Needed: 12,000 electrodes a year for a stack that coats 166 mm square solar wafers in plasma, ten standing against each face.

x from mid-length, y from the lower edge, mm:
- Tie rods, 8 mm, between 12 mm sleeves at 300 N: x −940 to 940 every 188, y 10 and 190.
- Contact blocks 42 x 35, centred at (−997, 122.5) and (997, 17.5). Their 8 mm rods: x −986 and −1008 at y 130; x 986 and 1008 at y 10.
- Some right-hand blocks have slots 2.51 ±0.015 wide; up to 115 N upward there.
- Opposite polarity beyond |x| 976: left y 0 to 35, right y 105 to 140.
- Wafer pins, 9 mm discs, up to 0.012 tight. Seat centres: x −844.5 to 847.5 every 188, y 100, turned 3° clockwise. Pins from each centre: (−85.75, −39.5), (−38, −85.75), (85.75, 39.5).
- At most 0.9 kg.
- Silane, ammonia, hydrofluoric acid; 550 °C beside alumina rods.

A solid plate would weigh about 1.7 kg, so each wafer place gets a window. At 146 mm square it leaves the wafer a contact rim about 10 mm wide and brings the plate to about 0.77 kg. The window leans with its seat, which keeps 8.25 mm of graphite between it and every pin hole.

The material is isostatic graphite growing 7.6 µm/m K, like the alumina. Slices are ground to 2.5 ±0.01 mm, then routed in one set-up, with 20 mm window corners that a stout cutter can follow. The pin holes are reamed to H7 and the discs sorted to them, 0.003 to 0.012 mm tight. The thickest plate is 0.015 mm too thick for the narrowest slot, so plates are picked for their slots, with 0 to 0.02 mm of play.

The ears are 68 x 35 mm, upper left and lower right, clear of the other polarity. At the right ear 115 N x 47 mm on a 2.5 x 35 mm section gives about 11 MPa, against 58 MPa in bending. Roots of 25 mm radius ease the corner. A pin 0.012 mm tight adds 11,000 x 0.012 / 18, about 7 MPa, round its hole.

CAD program (CadQuery, mm):

```python
"""Plate A."""

import cadquery as cq

PLATE_T = 2.5
NEAR = -1
PLACES, PLACE_PITCH = 10, 188
PLATE_H, EDGE, CORNER_R = 200, 10, 5  # EDGE: from a rod to the edges beside it
BODY_L = PLACES * PLACE_PITCH + 2 * EDGE
EAR_L, EAR_H, ROOT_R, ROW_STEP = 68, 35, 25, 105
LOWER, UPPER = EAR_H / 2, EAR_H / 2 + ROW_STEP  # middles of the two rows of ears
WINDOW, WINDOW_R, WINDOW_SHIFT, LEAN = 146, 20, 1.5, -3
EAR_LEAD = 0.6  # chamfers on both faces of an ear's tip lead the blocks and slots on
WAFER, WAFER_PLAY = 166, 0.5  # solar wafer M6; the loader turns it to the lean before it lets go
PIN_HOLE = 9
NECK_D = 5
PIN_REACH, SIDE_PIN, BOTTOM_PIN = (WAFER + WAFER_PLAY + NECK_D) / 2, 39.5, 38  # from the wafer's middle
ROD_STEP = 22
ROD_HOLE = 8.4
BLOCK_L = ROD_STEP + 2 * EDGE
ROD_Z = {LOWER: EDGE - EAR_H / 2, UPPER: EAR_H / 2 - EDGE}
ROW_Y = BODY_L / 2 + EAR_L - BLOCK_L / 2
WINDOWS = [
    cq.Location((((n - (PLACES - 1) / 2) * PLACE_PITCH + WINDOW_SHIFT), PLATE_H / 2, 0), (0, 0, LEAN))
    for n in range(PLACES)
]
SEAT = [(-PIN_REACH, -SIDE_PIN), (-BOTTOM_PIN, -PIN_REACH), (PIN_REACH, SIDE_PIN)]  # a wafer tips on the bottom pin into the other two
PINS = [(window * cq.Location((x, y, 0))).toTuple()[0] for window in WINDOWS for x, y in SEAT]
TIES = [((n - PLACES / 2) * PLACE_PITCH, y) for y in (EDGE, PLATE_H - EDGE) for n in range(PLACES + 1)]


def ear_holes(end, row):
    """The inner hole takes the graphite rod, the outer one the ceramic rod."""
    return [(end * (ROW_Y + side * ROD_STEP / 2), row + ROD_Z[row]) for side in (-1, 1)]


upper_end = NEAR

ears = [(upper_end, UPPER), (-upper_end, LOWER)]

piece = cq.Workplane("XY").box(BODY_L, PLATE_H, PLATE_T, centered=(True, False, True))
for end, row in ears:
    piece = piece.union(
        cq.Workplane("XY").box(EAR_L, EAR_H, PLATE_T).translate((end * (BODY_L + EAR_L) / 2, row, 0))
    )

# roots of the ears, then the outer corners
piece = (
    piece.edges("|Z")
    .filter(lambda e: abs(e.Center().x) < BODY_L / 2 + 1 and 1 < e.Center().y < PLATE_H - 1)
    .fillet(ROOT_R)
)
piece = (
    piece.edges("|Z")
    .filter(lambda e: abs(e.Center().x) > BODY_L / 2 + EAR_L - 1 or not 1 < e.Center().y < PLATE_H - 1)
    .fillet(CORNER_R)
)

rod_holes = (
    cq.Workplane("XY")
    .pushPoints(TIES + ear_holes(*ears[0]) + ear_holes(*ears[1]))
    .circle(ROD_HOLE / 2)
    .extrude(PLATE_T, both=True)
)
pin_holes = cq.Workplane("XY").pushPoints(PINS).circle(PIN_HOLE / 2).extrude(PLATE_T, both=True)

opening = cq.Workplane("XY").box(WINDOW, WINDOW, 2 * PLATE_T).edges("|Z").fillet(WINDOW_R).val()
windows = cq.Workplane("XY").pushPoints(WINDOWS).eachpoint(lambda loc: opening.moved(loc))

leads = (
    cq.Workplane("XZ")
    .rarray(BODY_L + 2 * EAR_L, PLATE_T, 2, 2)
    .polygon(4, 2 * EAR_LEAD)
    .extrude(PLATE_H, both=True)
)

result = piece.cut(rod_holes).cut(pin_holes).cut(windows).cut(leads)
```
